At the top of a transformer's output winding, a ring-shaped space beside the turns has to be filled, so that the end turns stay put. Five leads come up through it.

Take the coil's vertical axis as datum. Inside is the former, 79 × 59.6 mm with 4 mm corners. Outside is a paper barrier, 109.9 × 82.2 mm inside with 25.1 mm corners. The end board lies 5 mm above the turns: four layers of 2.24 mm wire.

Along the 79 mm direction, three leads rise 42 mm in front of the axis, at 17, 7 and −3 mm across. Two rise 49.5 mm in front, at −13 and −23 mm. Their taped joints stand 1 mm above the turns.

Beyond the barrier, the supply turns also stop 5 mm below its edge. Creepage over that edge must be at least 8 mm. The coil is later varnished. Yearly need: 3,000.

This filling has to grow with the winding, because each layer of wire needs its end supported before the next one goes on. I therefore build it in place from packing tape and film-backed layer paper, wound in beside the turns.

The packing stands 4 mm high and blocks the end turns from sliding toward the board. A layer paper on the outside of each of the four wire layers runs on to the full 5 mm, so a wire at the end of one layer cannot drop into the layer below.

The 5 mm also keeps the copper back from the barrier's edge. Over that edge the path to the supply turns is 5 + 5 = 10 mm, or 4 + 5 = 9 mm from a lead joint, against 8 mm asked.

Each lead has its own 4.2 mm hole straight up through the ring. At least 5.8 mm of packing stays between them.

The part in CadQuery (millimetres):

```python
"""Upper secondary margin. The packing is left open where the leads come out."""

import cadquery as cq

CORE_W = 168
STACK = 72
LEG = CORE_W / 6
TONGUE = 2 * LEG
FRAME_H = 156
WEDGE_T = 2
FORMER_T, FORMER_R, FORMER_PLAY = 1.5, 4, 0.3  # the bore is 0.6 over the tongue, as on an EI bobbin
COIL_X = 74
COIL_R = 51
FORMER_X, FORMER_Y = STACK / 2 + WEDGE_T + FORMER_T, TONGUE / 2 + FORMER_PLAY + FORMER_T
MARGIN = 5  # paper beyond the copper at each end, for 10 of creepage
BUILD = {"secondary": 11.3, "inner barrier": 0.6, "screen": 0.3, "outer barrier": 0.6, "inner primary": 7.6, "outer primary": 4.3, "wrap": 0.5}
COIL_Y = FORMER_Y + sum(BUILD.values())
LEAF_T, LEAF_H = 0.5, 1  # edges of the layer paper above the packing, drawn thicker than the paper
WINDINGS = {"secondary": {"wire": 2.24, "layers": 4, "amps": 11, "taps": {"18A": 0, "CT": 18, "18B": 36, "100V": 136, "110V": 146}},
            "inner primary": {"wire": 1.45, "layers": 4, "amps": 5.3, "taps": {"0V": 0, "220V": 220, "230V": 230, "240V": 240}},  # AWG 15
            "outer primary": {"wire": 1.06, "layers": 3, "amps": 2.55, "taps": {"240V": 0, "460V": 220, "480V": 240}}}
POLES = 6
LINK_T = 1.5
LINK_Z = 10
BARREL_D = 4.1
LINK_TOP = FRAME_H + LINK_Z + LINK_T
FRONT_LEADS = [(-1, 0, "E", "screen", "Far sleeve"), (-1, 1, "18A", "secondary", "Long sleeve"), (-1, 2, "CT", "secondary", "Long sleeve"),
               (-1, 3, "18B", "secondary", "Long sleeve"), (-1, 4, "100V", "secondary", "Short sleeve"), (-1, 5, "110V", "secondary", "Short sleeve")]
SERIES_SHIFT = {"inner primary": 1.5, "outer primary": -1.5}  # side by side into the 240 V lug, which puts the two in series
FRONT_Y, START_Y = [27 - 10 * k for k in range(POLES)], 31  # the primary starts just outside the barriers
EXIT_Y = {-1: FRONT_Y, 1: [START_Y, *FRONT_Y[1:]]}
EXIT_D = 4.2
LUG_Z = LINK_TOP + BARREL_D / 2
LOOPS = {"Far sleeve": [(76, LUG_Z), (72, 136), (54, 132)], "Long sleeve": [(76.5, LUG_Z), (76, 125.5), (42, 131.5)],
         "Short sleeve": [(76.5, LUG_Z), (75, 125), (49.5, 132)], "Rear sleeve": [(75.5, LUG_Z), (75.5, 145), (67.5, 131)]}


def span(first, last=None):
    """Where a run of the coil's layers begins and ends, measured from the former."""
    names, builds = list(BUILD), list(BUILD.values())
    return sum(builds[:names.index(first)]), sum(builds[:names.index(last or first) + 1])


def outline(build):
    """Half length, half width and corner radius of the coil at this build."""
    share = build / (COIL_Y - FORMER_Y)
    return FORMER_X + share * (COIL_X - FORMER_X), FORMER_Y + build, FORMER_R + share * (COIL_R - FORMER_R)


def lead_exit(side, pole, net, winding, sleeve):
    """Where a lead leaves the top of the coil, under the end of its sleeve."""
    return side * LOOPS[sleeve][-1][0], EXIT_Y[side][pole] + (SERIES_SHIFT[winding] if net == "240V" else 0)


def block(build, height):
    """The coil's outline at this build, filled and raised to a height."""
    x, y, radius = outline(build)
    return cq.Workplane("XY").rect(2 * x, 2 * y).extrude(height).edges("|Z").fillet(radius)


def band(inner, outer, height):
    """The coil's section between two builds, raised to a height."""
    return block(outer, height).cut(block(inner, height))


def margin(*names):
    """Packing beside the turns of these windings, with the edges of the layer paper standing out of it."""
    inner, outer = span(*names)
    layers = sum(WINDINGS[name]["layers"] for name in names)
    step = (outer - inner) / layers
    part = band(inner, outer, MARGIN - LEAF_H)
    for k in range(1, layers + 1):
        part = part.union(band(inner + k * step - LEAF_T, inner + k * step, MARGIN))
    return part


exits = (
    cq.Workplane("XY")
    .pushPoints([lead_exit(*row) for row in FRONT_LEADS[1:]])
    .circle(EXIT_D / 2)
    .extrude(MARGIN)
)

result = margin("secondary").cut(exits)
```
